Each end of a rack carrier has a level plate that ties a caster and a sprung drive unit to the frame. x and y run from the vehicle's middle; the plate's top is 190 above the floor.

- Joins steel faces at x = 187, x = 540 and y = −297; the end skin's inside corner has radius 38 about (527, −260).
- A 4 mm steel rib is welded under the plate at y = −49 to −45, from x = 187 to 540; it is 45 deep, and tapers to 22 at x = 540.
- Hinge shaft of the drive unit: against the underside, M8 screws from below at (223, 0) and (487, 0), into weld nuts with 10.4 pilots. Load 0.8 kN up, and 1.3 kN lengthways that acts at the wheel's tread, on the floor at y = 195.
- The unit's arm swings through the plate's level between x = 265 and 445, from y = −22 outward to +y, and drops out downward.
- Caster below, 2.2 kN up, bolted to a 54 high steel channel; the channel's two 5 mm legs are welded to the plate's underside, with their outer faces at x = 336 and 472, from y = −293 to −197. The caster's four M8 nuts at (404 ± 40, −245 ± 30) are reached from above by socket.
- Two servo drives on top, M4 at x = 345 and 434, y = −165 and −35.
- Cables rise at x = 522, y = −157 to −53, in a 22 wide grommet.
- 300 a year.

One plate holds everything, so the hinge and the drives keep their places to each other by one cut outline. The caster's place is set when its channel is welded on, with the channel's bolt holes centred under the plate's four socket holes. It is 6 mm S235, laser cut, then drilled and tapped. Six millimetres gives the M4 screws more than eight turns of thread without nuts.

The arm's way decides the outline. A notch 190 mm wide, open toward +y and reaching back to y = −27, leaves 5 mm round the arm and lets the unit drop out. What remains on either side of it are two ears, out to y = 24, and these take the hinge shaft. Their 10.5 mm holes centre the weld nuts by their pilots, so the screws need no second spanner.

Over the caster's nuts are four 22 mm holes, wide enough for an M8 socket. The cable slot is 104 × 22 mm with round ends, to suit the grommet. There is also an 84 × 200 mm window beside the caster.

CAD program (CadQuery, mm):

```python
"""Wheel pad."""

from math import asin, atan2, cos, hypot, sin, sqrt
import cadquery as cq

LENGTH = 1295
WIDTH = 600
HALF = WIDTH / 2
SKIN, PLATE, WEB, SLAB = 2, 3, 4, 6  # the body's thicknesses of steel
INNER = HALF - PLATE
WELD_GAP = 0.2
BUMPER_RAIL_T = 12
BUMPER_EDGE_T = 28
NOSE, NOSE_R, CORNER_R = LENGTH / 2 - BUMPER_RAIL_T - BUMPER_EDGE_T, 900, 40
LAND = 3  # a flat between the two rolled radii
NOSE_CENTRE, CORNER_Y = NOSE - NOSE_R, HALF - CORNER_R
NOSE_ANGLE = asin(CORNER_Y / hypot(NOSE_R - CORNER_R, LAND)) - atan2(LAND, NOSE_R - CORNER_R)
CORNER_X = NOSE_CENTRE + (NOSE_R - CORNER_R) * cos(NOSE_ANGLE) - LAND * sin(NOSE_ANGLE)
NOTCH_X = 404
RECESS_X = 543
BAY_X = 183
WALL_X = RECESS_X - PLATE
PAD_EDGE_Y = 24
PAD_NOTCH_W = 190
PAD_NOTCH_Y = -27
RISER_X = 522
RISER_W = 22
PAD_SLOT_Y = -105
PAD_SLOT_L = 104
DRIVE_X = 355
PIVOT_SCREW_X = 132
CASTER_Y = -245
CASTER_SCREWS = [(x, y) for x in (-40, 40) for y in (-30, 30)]  # holes 80 x 60 apart in the caster's own plate
SERVO_DRIVE_XS = (345, 434)
SERVO_DRIVE_Y = -100
SERVO_DRIVE_SCREW = 65
WELD_NUT_HOLE = 10.5

SERVO_DRIVE_EARS = [(x, SERVO_DRIVE_Y + s * SERVO_DRIVE_SCREW) for x in SERVO_DRIVE_XS for s in (-1, 1)]
PIVOT_SCREWS = [(DRIVE_X + s * PIVOT_SCREW_X, 0) for s in (-1, 1)]


def rounded_block(x, y, length, width, radius):
    """A block through the pad, centred on (x, y), with rounded upright edges."""
    return (
        cq.Workplane("XY", origin=(x, y, 0))
        .rect(length, width)
        .extrude(-SLAB)
        .edges("|Z")
        .fillet(radius)
    )


def make_wheel_pad():
    """Carries a caster, two servo drives and, under its two ears, the pivot shaft of a drive unit. Its top is z = 0."""
    # the body's rolled corner, less the skin and the weld gap, trims one corner of the pad
    corner = CORNER_R - SKIN - WELD_GAP
    arc_x = CORNER_X + sqrt(corner**2 - (INNER - CORNER_Y) ** 2)
    mid_x = (arc_x + WALL_X) / 2
    mid_y, end_y = [-CORNER_Y - sqrt(corner**2 - (x - CORNER_X) ** 2) for x in (mid_x, WALL_X)]

    return (
        cq.Workplane("XY")
        .moveTo(BAY_X + WEB, -INNER)
        .lineTo(arc_x, -INNER)
        .threePointArc((mid_x, mid_y), (WALL_X, end_y))
        .lineTo(WALL_X, PAD_EDGE_Y)
        .lineTo(BAY_X + WEB, PAD_EDGE_Y)
        .close()
        .extrude(-SLAB)
        .cut(rounded_block(DRIVE_X, PAD_EDGE_Y, PAD_NOTCH_W, 2 * (PAD_EDGE_Y - PAD_NOTCH_Y), 4))
        .cut(rounded_block(252, -170, 84, 200, 15))
        .pushPoints([(RISER_X, PAD_SLOT_Y)])
        .slot2D(PAD_SLOT_L, RISER_W, 90)
        .cutBlind(-SLAB)
        .pushPoints([(NOTCH_X + x, CASTER_Y + y) for x, y in CASTER_SCREWS])
        .hole(22)  # for the socket that holds a caster's nut
        .pushPoints(PIVOT_SCREWS)
        .hole(WELD_NUT_HOLE)
        .pushPoints(SERVO_DRIVE_EARS)
        .hole(4)
    )


result = make_wheel_pad()
```
